A spraying drone needs a 10 litre tank, hung between four legs, that also carries its 4 kg battery. 300 a year. The datum is the centre of the hanging level; x runs aft, z up.

- Hanging: four M5 screws from below at (±60, ±121), z = 0.
- Legs at x = ±60 have inner faces from y = ±166 at z = 0 to ±149 at z = 52.
- Battery tray: 154 x 228 mm at z = 52; M4 at (±70, ±106). Two 20 mm straps pass under it at x = ±40.
- Underneath, z = -102, M4 from below: pump (78 and 114, ±34), meter (-92, ±10), manifold (-122, ±34). Radar at z = 0: (-195, ±27).
- Threaded inserts are 8 mm long, and 8 mm (M4) and 9 mm (M5) over the knurl.
- Welded necks: filler, 98 mm flange and 82 mm hole; outlet, 64 and 48 mm. The filler's neck stands 20 mm off the tank and has a 78 mm bore.
- Filling from the nose, battery in place; spills must miss it. It must drain fully.
- Contents: pesticide, fertiliser.

HDPE resists the chemicals and can be welded to the necks. Rotation moulding makes a closed hollow body with a cheap mould, which suits 300 a year. The wall is 3 mm, and the sides have 7 degrees of draft.

Of its two storeys the upper is 410 x 276 mm, the lower 356 x 212 mm. The step between them is the ledge that the tank hangs by.

Below, the sides slope in to a flat floor with a central sump. A film stays on floor and ledge, so the last liquid must be tilted or rinsed out. At the nose a ridge rises to z = 110. Its face leans 45 degrees forward for the filler, and its bulk stands between spills and battery. The volume below the filler's lip is a little over 10 litres, to be confirmed.

Two shallow channels pass the straps. The inserts' pockets are drilled to size in a jig, because moulded holes vary too much.

The model, in build123d:

```python
"""Tank."""

import math
from functools import cache
from build123d import *

LEG_X = 60
TANK_WALL = 3
TANK_EDGE_R = 7
TANK_UPPER, TANK_UPPER_X, TANK_UPPER_H, TANK_UPPER_DRAFT = (410, 276, 72), -9, 52, 7
TANK_LOWER, TANK_LOWER_H, TANK_LOWER_DRAFT = (356, 212, 66), 68, 7
HOPPER_H, HOPPER_DRAFT = 34, 44
TANK_BOTTOM = -TANK_LOWER_H - HOPPER_H
SUMP_D, SUMP_H, SUMP_DRAFT = 104, 18, 34
FILLER_X, FILLER_Z, FILLER_TILT = -168, 70, 45  # the whole bore looks out past the nose, and its lip lies above a full tank
RIDGE_H, RIDGE_FOOT_X, RIDGE_DRAFT, RIDGE_R = 110, -100, 12, 10  # carries the filler, and keeps spills off the battery
FILLER_D = 90
OUTLET_D = 56
NECK_WALL = 6
NECK_PILOT_WALL = 2
TAB_Y = 121
INSERT_L = 8
INSERT_HOLE = 10
INSERT_CORE, INSERT_BORE, INSERT_DRILLED = {4: 7, 5: 8}, {4: 7.6, 5: 8.5}, INSERT_L + 0.5  # moulded small, and drilled 0.4 and 0.5 under the knurl
TRAY_SCREWS = [(x, y) for x in (-70, 70) for y in (-106, 106)]
STRAP_X = 40
CHANNEL = (24, 3)
PUMP_X = 96
PUMP_SCREWS = [(x, y) for x in (-18, 18) for y in (-34, 34)]
METER_X = -70
METER_SCREWS = [(-22, -10), (-22, 10)]
MANIFOLD_X = -122
MANIFOLD_SCREWS = [(0, -34), (0, 34)]
RADAR_X = -195
RADAR_SCREWS = [(0, -27), (0, 27)]
BOTTOM_INSERTS = [(at + x, y) for at, screws in ((PUMP_X, PUMP_SCREWS), (METER_X, METER_SCREWS), (MANIFOLD_X, MANIFOLD_SCREWS)) for x, y in screws]
RADAR_INSERTS = [(RADAR_X + x, y) for x, y in RADAR_SCREWS]
LEDGE_INSERTS = [(x, y) for y in (TAB_Y, -TAB_Y) for x in (-LEG_X, LEG_X)]
ON_FLOOR = (Align.CENTER, Align.CENTER, Align.MIN)
UP = (0, 0, 1)
DOWN = (0, 0, -1)


def rod(at, way, d, length, mode=Mode.ADD):
    with Locations(Plane(at, z_dir=way)):
        Cylinder(d / 2, length, align=ON_FLOOR, mode=mode)


def drill(at, way, d, depth):
    rod(at, way, d, depth, Mode.SUBTRACT)


def round_corners(sketch, test, radius):
    fillet([v for v in sketch.vertices() if test(v)], radius)


FILLER_FACE = Pos(FILLER_X, 0, FILLER_Z) * Rot(0, -FILLER_TILT, 0)  # the faces that the necks stand on, z outward
OUTLET_FACE = Pos(0, 0, TANK_BOTTOM - SUMP_H) * Rot(180, 0, 0)
TANK_POCKETS = [*(((x, y, 0), UP, 5) for x, y in LEDGE_INSERTS), *(((x, y, TANK_UPPER_H), DOWN, 4) for x, y in TRAY_SCREWS),
                *(((x, y, TANK_BOTTOM), UP, 4) for x, y in BOTTOM_INSERTS), *(((x, y, 0), UP, 4) for x, y in RADAR_INSERTS)]


def neck_hole(d):
    return d - 2 * (NECK_WALL - NECK_PILOT_WALL)


def tank_storey(size, z, rise, draft, shrink):
    """A drafted block from the outline at z, with its sides drawn in."""
    with BuildPart() as block:
        with BuildSketch(Plane.XY.offset(z)):
            RectangleRounded(size[0] - 2 * shrink, size[1] - 2 * shrink, size[2] - shrink)
        extrude(amount=rise, taper=draft)
    return block.part


@cache
def tank_body(wall):
    """The closed tank as it leaves the mould, or the room inside a wall of that thickness."""
    slant = lambda angle: wall / math.cos(math.radians(angle))
    lean = lambda angle, height: height * math.tan(math.radians(angle))
    knee = lean(TANK_LOWER_DRAFT, TANK_LOWER_H)
    knee_lift = wall * math.tan(math.radians(HOPPER_DRAFT - TANK_LOWER_DRAFT) / 2) * math.cos(math.radians(TANK_LOWER_DRAFT)) + wall * math.sin(math.radians(TANK_LOWER_DRAFT))
    knee_z = knee_lift - TANK_LOWER_H
    at_height = lambda part, z: part.edges().filter_by(lambda e: abs(e.bounding_box().min.Z - z) < 0.01 and e.bounding_box().size.Z < 0.01)
    with BuildPart() as body:
        with Locations((TANK_UPPER_X, 0)):
            add(tank_storey(TANK_UPPER, wall, RIDGE_H + 10, TANK_UPPER_DRAFT, slant(TANK_UPPER_DRAFT) + lean(TANK_UPPER_DRAFT, wall)))
        with BuildSketch(Plane.XZ) as side:  # the filler's slope, the ridge and the battery's deck
            slope = [(FILLER_X + (z - FILLER_Z) / math.tan(math.radians(FILLER_TILT)), z) for z in (-20, RIDGE_H)]
            Polygon(*slope, (RIDGE_FOOT_X - lean(RIDGE_DRAFT, RIDGE_H - TANK_UPPER_H), RIDGE_H), (RIDGE_FOOT_X, TANK_UPPER_H), (TANK_UPPER[0], TANK_UPPER_H), (TANK_UPPER[0], -20), align=None)
            round_corners(side, lambda v: v.Y > 0 and v.X < 0, RIDGE_R)
            if wall:
                offset(amount=-wall)
        extrude(amount=TANK_UPPER[1], both=True, mode=Mode.INTERSECT)
        flanks = body.faces().filter_by(lambda f: abs(f.normal_at().Z - math.sin(math.radians(TANK_UPPER_DRAFT))) < 0.001)
        fillet(at_height(body, wall) + [e for e in flanks.edges() if e.bounding_box().min.Z > wall + 1], TANK_EDGE_R - wall)
        add(tank_storey(TANK_LOWER, wall, knee_z - wall, TANK_LOWER_DRAFT, slant(TANK_LOWER_DRAFT) - lean(TANK_LOWER_DRAFT, wall)))
        add(tank_storey(TANK_LOWER, knee_z, TANK_BOTTOM + wall - knee_z, HOPPER_DRAFT, slant(TANK_LOWER_DRAFT) + knee - lean(TANK_LOWER_DRAFT, knee_lift)))
        fillet(at_height(body, knee_z) + at_height(body, TANK_BOTTOM + wall), 2 * TANK_EDGE_R - wall)
        fillet([e for e in at_height(body, wall) if abs(e.center().Y) < TANK_LOWER[1] / 2 + 1 and abs(e.center().X) < TANK_LOWER[0] / 2 + 1], 2 + wall)
        with BuildSketch(Plane.XY.offset(TANK_BOTTOM + wall)):
            Circle(SUMP_D / 2 - slant(SUMP_DRAFT) + lean(SUMP_DRAFT, wall))
        extrude(amount=-SUMP_H, taper=SUMP_DRAFT)
        fillet(at_height(body, TANK_BOTTOM + wall - SUMP_H), TANK_EDGE_R - wall)
        fillet(at_height(body, TANK_BOTTOM + wall).filter_by(lambda e: e.bounding_box().size.X > SUMP_D / 2 and e.bounding_box().size.Y > SUMP_D / 2), 2 + wall)
        with BuildSketch(Plane.XZ):  # the battery straps pass here, under the tray
            floor, depth = CHANNEL[0] / 2 + wall / 4, CHANNEL[1]
            with Locations((-STRAP_X, TANK_UPPER_H - depth - wall), (STRAP_X, TANK_UPPER_H - depth - wall)):
                Polygon((-floor, 0), (floor, 0), (floor + 4 * depth, 2 * depth), (-floor - 4 * depth, 2 * depth), align=None)
        extrude(amount=TANK_UPPER[1], both=True, mode=Mode.SUBTRACT)
        for at, way, size in TANK_POCKETS:  # for the threaded inserts
            with Locations(Plane(at, z_dir=way)):
                add(insert_boss(INSERT_CORE[size], wall), mode=Mode.SUBTRACT)
    return body.part


def insert_boss(d, wall):
    with BuildPart(mode=Mode.PRIVATE) as boss:
        Cylinder(d / 2 + wall, INSERT_HOLE + wall, align=ON_FLOOR)
        if wall:
            fillet(boss.edges().sort_by(Axis.Z)[-1], wall)
    return boss.part


with BuildPart() as tank:
    add(tank_body(0))
    add(tank_body(TANK_WALL), mode=Mode.SUBTRACT)
    for face, d in ((FILLER_FACE, FILLER_D), (OUTLET_FACE, OUTLET_D)):
        drill(face.position, -Plane(face).z_dir, neck_hole(d), TANK_WALL + 1)
    for at, way, size in TANK_POCKETS:
        drill(at, way, INSERT_BORE[size], INSERT_DRILLED)

result = tank.part
```
